- First gear of a small robot's drive: it sits on the motor's shaft and turns a bevel wheel at a third of the motor's speed.
- Datum: the point where the two axes cross, at 90°.
- Wheel: 36 teeth, module 0.5, 20° pressure angle, face 2.2 mm, in PA6.
- Motor shaft: 2 mm, knurled, its end 8.0 from the datum. The motor's nose reaches to 13.9.
- The pinion is pressed on with no gauge, yet its mesh must come out right.
- 7,000 rpm; 1 mN m running, 3 mN m stalled. Greased, closed gearbox.
- Yearly need: 100,000.

A 3:1 ratio on a 36-tooth wheel means 12 teeth. At stall the tooth force is only 3 mN m / 2.65 mm = 1.1 N, so wear at 7,000 rpm matters more than strength. Acetal runs well against the PA6 wheel, and moulding gives the bevel teeth directly.

The bore is blind and ends 8.0 mm from the axes' crossing, exactly where the shaft ends. Pressing until it stops therefore sets the mesh. About 0.9 mm of plastic closes the bore at the small end of the teeth.

A hub 4.8 across carries the bore 3 mm back behind the teeth, to a depth of 4.6 mm in all. Its lead-in takes 0.3 of that and the chamfer on the shaft's end 0.2, so about 4.1 mm grips. The bore is 1.96 for the 2 mm shaft. The hub ends at 12.6, so 1.3 mm stays free before the motor's nose.

The part in CadQuery (millimetres):

```python
"""Motor pinion."""

import math
import cadquery as cq

DRAFT = 1.0
RIB_DRAFT = 0.6
PUSH_GRIP = 0.04
LEAD_IN = 0.3
PIN_D = 2
MODULE = 0.5
PINION = 12
WHEEL = 36
BACKLASH = 0.12
MOTOR_BACK = 15.5
MOTOR_SHAFT_OUT = 7.5


def lean(height, angle=DRAFT):
    return abs(height) * math.tan(math.radians(angle))


def polar(radius, angle):
    return (radius * math.cos(math.radians(angle)), radius * math.sin(math.radians(angle)))


def turned(*profile):
    """A profile of (radius, height) revolved about z."""
    return cq.Workplane("XZ").polyline(profile).close().revolve(360, (0, 0, 0), (0, 1, 0))


def post(d, root, tip, angle=RIB_DRAFT):
    """A round post or core pin, d across at its tip."""
    return turned((0, root), (d / 2 + lean(tip - root, angle), root), (d / 2, tip), (0, tip))


def bore(d, mouth, end, angle=0, lead=LEAD_IN):
    """A cored hole with a lead-in at its mouth."""
    wide, way = d / 2 + lean(end - mouth, angle), math.copysign(lead, end - mouth)
    return turned((0, mouth), (wide + lead, mouth), (wide, mouth + way), (d / 2, end), (0, end))


def half_tooth(teeth, module, shift, radius):
    """Half the angle that a tooth takes at this radius, in degrees."""
    alpha, pitch = math.radians(20), module * teeth / 2
    roll = math.acos(min(pitch * math.cos(alpha) / radius, 1))
    thick = module * (math.pi / 2 + 2 * shift * math.tan(alpha)) - BACKLASH / 2
    return math.degrees(thick / (2 * pitch) + math.tan(alpha) - alpha - math.tan(roll) + roll)


def bevel(teeth, mate, module, face, back):
    """A straight bevel gear under its apex at the origin, with a tooth on +x and its back at z = -back."""
    radius, depth = module * teeth / 2, module * mate / 2
    cone = math.hypot(radius, depth)
    sin, cos, toe = radius / cone, depth / cone, 1 - face / cone
    heel = lambda h: (radius + h * module * cos, h * module * sin - depth)
    tip, dish = heel(0.9), heel(-1.35)

    def gap(z):
        side = [
            (
                heel(h)[0] * z / heel(h)[1],
                180 / teeth - half_tooth(teeth / cos, module, 0, radius / cos + h * module) / cos,
            )
            for h in (-1.2, -0.2, 0.4, 1)
        ]
        crest = (heel(1.5)[0] * z / heel(1.5)[1], 0)
        return [(*p, z) for p in (*[polar(r, -a) for r, a in side], crest, *[polar(r, a) for r, a in side[::-1]])]

    small, large = gap(tip[1] * toe * 0.9), gap(-back - 0.2)
    flanks = [(small[k - 1], small[k], large[k], large[k - 1]) for k in range(len(small))]
    faces = [
        cq.Face.makeFromWires(cq.Wire.makePolygon([cq.Vector(*p) for p in corners], close=True))
        for corners in (small, large, *flanks)
    ]
    cutter = cq.Workplane(obj=cq.Solid.makeSolid(cq.Shell.makeShell(faces)))

    gear = turned(
        (0, -back),
        (tip[0] + lean(back + tip[1]), -back),
        tip,
        (tip[0] * toe, tip[1] * toe),
        (dish[0] * toe, dish[1] * toe),
        (0, dish[1] * toe),
    )
    for k in range(teeth):
        gear = gear.cut(cutter.rotate((0, 0, 0), (0, 0, 1), (k + 0.5) * 360 / teeth))
    return gear


back = MODULE * WHEEL / 2 + 0.6
result = (
    bevel(PINION, WHEEL, MODULE, 2.2, back)
    .union(post(4.8, -back, -back - 3))
    .cut(bore(PIN_D - PUSH_GRIP, -back - 3, MOTOR_SHAFT_OUT - MOTOR_BACK))  # blind: the shaft's end is the stop
)
```
